The front bearing of a music-box drum must also set the drum's end play, once, at assembly. Zero is the wide end of the drum's pivot cone, and distances run outward along the axis.

- The pivot is a 90 degree cone, 4 mm across at zero, running into a 2.2 mm pilot that ends at 1.8 mm.
- The bearing is held in a metal post, from about 1.7 to 4.7 mm, with an M6 x 0.75 tapped hole. The post is open at the top and is pinched to lock the setting.
- End play is to be 0.04 mm, set from the front with a standard 3 mm hexagon key.
- If the drum is blocked near its front end, the side load reaches about 30 N.
- Use is indoors, with the part in plain view.
- 100,000 a year are needed.

A threaded steel bush does both jobs: its seat carries the pivot and its thread sets the play. Run in to contact and backed off 20 degrees, it leaves 0.75 x 20 / 360 = 0.04 mm.

1. The seat is a 90 degree countersink, 4 mm across, so the same setting takes up side play as well. The 2.5 mm bore behind it clears the pilot by 0.15 mm all round.
2. The bush is 5.3 mm long. It spans the gap from pivot to post, fills the post's thread and stands about 0.6 mm proud in front.
3. The hexagon socket measures 3.05 mm across flats and is 1.8 mm deep, behind a 3.6 mm mouth that guides the key.
4. C10C steel is cold formed with seat and socket, pierced, thread-rolled and zinc plated. This wastes little metal at 100,000 a year.
5. Chamfers of 0.5 mm start the thread.

CAD program (CadQuery, mm):

```python
"""Bush."""

import cadquery as cq

CONE_D = 4
SEAT_BORE = 2.5
BUSH_D = 6
BUSH_L = 5.3
BUSH_CHAMFER = 0.5
BUSH_MOUTH = 3.6
BUSH_BORE_L, BUSH_KEY, BUSH_KEY_L = 2, 3.05, 1.8  # socket for a 3 mm hexagon key, ISO 2936

key = (
    cq.Workplane("XY", origin=(0, 0, BUSH_BORE_L))
    .polygon(6, BUSH_KEY, circumscribed=True)
    .extrude(BUSH_KEY_L)
    .rotate((0, 0, 0), (0, 0, 1), 30)
)

result = (
    cq.Workplane("XY")
    .circle(BUSH_D / 2)
    .extrude(BUSH_L)
    .edges("%CIRCLE")
    .chamfer(BUSH_CHAMFER)
    .faces("<Z")
    .workplane()
    .cskHole(SEAT_BORE, CONE_D, 90)
    .faces(">Z")
    .workplane()
    .hole(BUSH_MOUTH, BUSH_L - BUSH_BORE_L - BUSH_KEY_L)
    .cut(key)
)
```
